Two cables meet a servo motor's own wires in this box. Origin: centre of the motor's pedestal; x rearward, y across, z outward from the box's underside.

- Pedestal: four M4 screws at 28 x 34, wires through a 16 x 32 opening. A 2 mm gasket between must end up 1.6 thick, and the joint must carry earth.
- Two M20 x 1.5 glands with 26 mm collars and O-rings face forward at y ±24, z 15.
- Terminal strip, 19 x 39 x 15.5, at (-30, -24): M3 screws at y -34 and -14.
- Circuit board, 48 x 46, at (-33, 22): M3 screws at 40 x 38. Parts need 5 mm below strip and board.
- Earth screw M4 at (10, -34).
- A lid with a gasket closes the outer side.

Stay within x -110 to 40, y ±70, and 40 mm high without the lid. Hosed down, IP65. Yearly need: 5,000.

Thin walls and many bosses call for pressure die casting, in A380, painted outside the earth points.

The box is 96 x 108 mm at its foot, 96 x 109 at the rim once its front is milled, and 28 high, with 1° of draft. It reaches forward from the pedestal, which makes room for strip and board between the glands and the wire opening. The floor is 4 mm thick and the walls 3.5 at the rim.

The front wall is thickened to 6 mm for the gland threads. Its outside is milled flat, because the O-rings cannot seal on a drafted face.

Bosses lift the strip and board 5 mm off the floor; the earth boss is 3 mm taller. Four corner bosses take the lid's M4 screws on 88 x 100 mm, outside the mouth.

Underneath, four cast pads 1.6 mm high surround the pedestal screws. They stop the gasket's squeeze at 20% and, left bare, carry the earth.

The model, in FreeCAD:

```python
"""Terminal box."""

import math
import FreeCAD as App
import Part
from FreeCAD import Vector

SHOT_STOCK = 0.6
DRAFT = 1.5  # degrees; the bosses and the cored screw holes have twice this
CORE_DRAFT = 2  # the mouth; the wire opening and the pads have twice this
PITCH = {3: 0.5, 4: 0.7, 5: 0.8, 6: 1, 8: 1.25, 12: 1, 20: 1.5}
CLEAR = {3: 3.4, 4: 4.5, 5: 5.5, 6: 6.6}
DRILL_POINT = 140
M4_THREAD = 10.5
M3_THREAD = 5.5
EARTH_THREAD = 8
PEDESTAL_X = 234
PEDESTAL_SCREWS = (28, 34)
BOX_L, BOX_W, BOX_H, BOX_R = 96, 108, 28, 4  # length and width at the foot, height, corner radius
BOX_END_X = 258
BOX_MID = BOX_END_X - PEDESTAL_X - BOX_L / 2
BOX_WALL, BOX_FLOOR, BOX_BOSS_H = 3.5, 4, 9
BOX_SCREWS = (BOX_L - 8, BOX_W - 8)
BOX_CORE_D, BOX_CORE_L = 3.2, 9
BOX_DRAFT = 1
BOX_FLARE = 1  # the rim is so much wider than the foot
WIRE_WINDOW, WIRE_WINDOW_R = (16, 32), 5
GASKET_GAP = 1.6
PAD_D = 7.2
GLAND_Y, GLAND_Z, GLAND_D = (-24, 24), 15, 20  # EN 62444 entries M20 x 1.5
GLAND_SEAT = BOX_MID - BOX_L / 2 + SHOT_STOCK / 2  # the milled face under the glands
GLAND_WALL = 6
STRIP_AT = (-30, -24)
STRIP_PITCH = 10
EARTH_AT, EARTH_H = (10, -34), 12
TERMINAL_BOARD_AT = (-33, 22)
TERMINAL_BOARD_SCREWS = (40, 38)


def corners(size, at=(0, 0)):
    return [(at[0] + i * size[0] / 2, at[1] + j * size[1] / 2) for i, j in ((1, 1), (-1, 1), (-1, -1), (1, -1))]


def both_sides(half):
    return half + [(p[0], -p[1], *p[2:]) for p in half[::-1]]


def lean(height, angle):
    return height * math.tan(math.radians(angle))


def outline(points, z, inset=0):
    """A closed level wire through counterclockwise (x, y, corner radius), moved inwards by the inset."""
    arcs = []
    for i, (x, y, radius) in enumerate(points):
        before, after = points[i - 1], points[(i + 1) % len(points)]
        here = Vector(x, y, z)
        # inward normals of the two sides that meet here
        n1 = Vector(before[1] - y, x - before[0], 0).normalize()
        n2 = Vector(y - after[1], after[0] - x, 0).normalize()
        turn = 1 if n1.cross(n2).z > 0 else -1
        centre = here + (n1 + n2) * (turn * radius / (1 + n1.dot(n2)))
        reach = turn * radius - inset
        arcs.append([centre - n * reach for n in (n1, (n1 + n2).normalize(), n2)])
    edges = []
    for arc, following in zip(arcs, arcs[1:] + arcs[:1]):
        edges.append(Part.Arc(*arc).toShape())
        edges.append(Part.LineSegment(arc[2], following[0]).toShape())
    return Part.Wire(edges)


def drafted(points, top, bottom, angle):
    """A solid from the outline at the top down, with sides that lean in by the angle."""
    return Part.makeLoft([outline(points, bottom, lean(top - bottom, angle)), outline(points, top)], True, True)


def rounded(size, radius, at=(0, 0)):
    return [(x, y, radius) for x, y in corners(size, at)]


def drill_depth(d, thread):
    return thread + 2 * PITCH[d]


def tapped(d, thread, x, y, z):
    """A blind tapped hole from z down, with its core hole and the drill's point."""
    core, deep = (d - PITCH[d]) / 2, drill_depth(d, thread)
    point = lean(core, 90 - DRILL_POINT / 2)
    return Part.makeCylinder(d / 2, thread, Vector(x, y, z - thread)).multiFuse([
        Part.makeCylinder(core, deep - thread, Vector(x, y, z - deep)),
        Part.makeCone(0, core, point, Vector(x, y, z - deep - point)),
    ])


def notched_points(size, screws, boss_r, blend):
    """A rectangle with its four corners left out round screw bosses."""
    a, b, c, d = size[0] / 2, size[1] / 2, screws[0] / 2 - boss_r, screws[1] / 2 - boss_r
    quarter = [(a, d, blend), (c, d, min(boss_r - 1, a - c - blend - 0.5)), (c, b, blend)]
    half = quarter + [(-x, y, r) for x, y, r in quarter[::-1]]
    return half + [(-x, -y, r) for x, y, r in half]


BOX_LID_SCREWS = corners(BOX_SCREWS, (BOX_MID, 0))
STRIP_SCREWS = [(STRIP_AT[0], STRIP_AT[1] + side * STRIP_PITCH) for side in (-1, 1)]
BOARD_SCREWS = corners(TERMINAL_BOARD_SCREWS, TERMINAL_BOARD_AT)
BOX_RIM = (BOX_L + BOX_FLARE, BOX_W + BOX_FLARE)
BOX_MOUTH = (BOX_RIM[0] - 2 * BOX_WALL, BOX_RIM[1] - 2 * BOX_WALL)
BOX_BOSS_R = 5
BOX_BLEND = 2
LID_GASKET_WINDOW = notched_points(BOX_MOUTH, BOX_SCREWS, BOX_BOSS_R, BOX_BLEND)  # the mouth before its front wall is thickened; the lid's gasket has the same window


def pad(x, y):
    return Part.makeCone(PAD_D / 2 - lean(GASKET_GAP, 2 * CORE_DRAFT), PAD_D / 2, GASKET_GAP, Vector(x, y, -GASKET_GAP))


def terminal_box_casting():
    mouth = [(BOX_MID + x, y, r) for x, y, r in LID_GASKET_WINDOW]
    mouth[4:8] = both_sides([mouth[4], (GLAND_SEAT + GLAND_WALL, GLAND_Y[1] + GLAND_D / 2 + 4, 3)])  # thicker wall for the glands
    casting = drafted(rounded(BOX_RIM, BOX_R, (BOX_MID, 0)), BOX_H, 0, BOX_DRAFT)
    casting = casting.cut(drafted(mouth, BOX_H, BOX_FLOOR, CORE_DRAFT))
    bosses = []
    for spots, d, top in ((STRIP_SCREWS, 8, BOX_BOSS_H), (BOARD_SCREWS, 7, BOX_BOSS_H), ([EARTH_AT], 8.5, EARTH_H)):
        height = top - BOX_FLOOR
        for x, y in spots:
            bosses.append(Part.makeCone(d / 2 + lean(height, 2 * DRAFT), d / 2, height, Vector(x, y, BOX_FLOOR)))
    casting = casting.multiFuse(bosses).removeSplitter()
    casting = casting.makeFillet(1, [e for e in casting.Edges if abs(e.CenterOfMass.z - BOX_FLOOR) < 0.01])
    casting = casting.cut(drafted(rounded(WIRE_WINDOW, WIRE_WINDOW_R), BOX_FLOOR, 0, 2 * CORE_DRAFT))
    for x, y in BOX_LID_SCREWS:  # cored for the lid's screws
        casting = casting.cut(Part.makeCone(BOX_CORE_D / 2 - lean(BOX_CORE_L, 2 * DRAFT), BOX_CORE_D / 2, BOX_CORE_L, Vector(x, y, BOX_H - BOX_CORE_L)))
    return casting.multiFuse([pad(x, y) for x, y in corners(PEDESTAL_SCREWS)]).removeSplitter()


box = terminal_box_casting()
box = box.cut(Part.makeBox(4, BOX_W, BOX_H, Vector(GLAND_SEAT - 4, -BOX_W / 2, 0)))
for y in GLAND_Y:
    box = box.cut(Part.makeCylinder(GLAND_D / 2, GLAND_WALL + 2, Vector(GLAND_SEAT, y, GLAND_Z), Vector(1, 0, 0)))
for x, y in corners(PEDESTAL_SCREWS):
    box = box.cut(Part.makeCylinder(CLEAR[4] / 2, GASKET_GAP + BOX_H, Vector(x, y, -GASKET_GAP)))
for x, y in BOX_LID_SCREWS:
    box = box.cut(tapped(4, M4_THREAD, x, y, BOX_H))
box = box.cut(tapped(4, EARTH_THREAD, *EARTH_AT, EARTH_H))
for x, y in STRIP_SCREWS + BOARD_SCREWS:
    box = box.cut(tapped(3, M3_THREAD, x, y, BOX_BOSS_H))

result = box.removeSplitter()
Part.show(result)
```
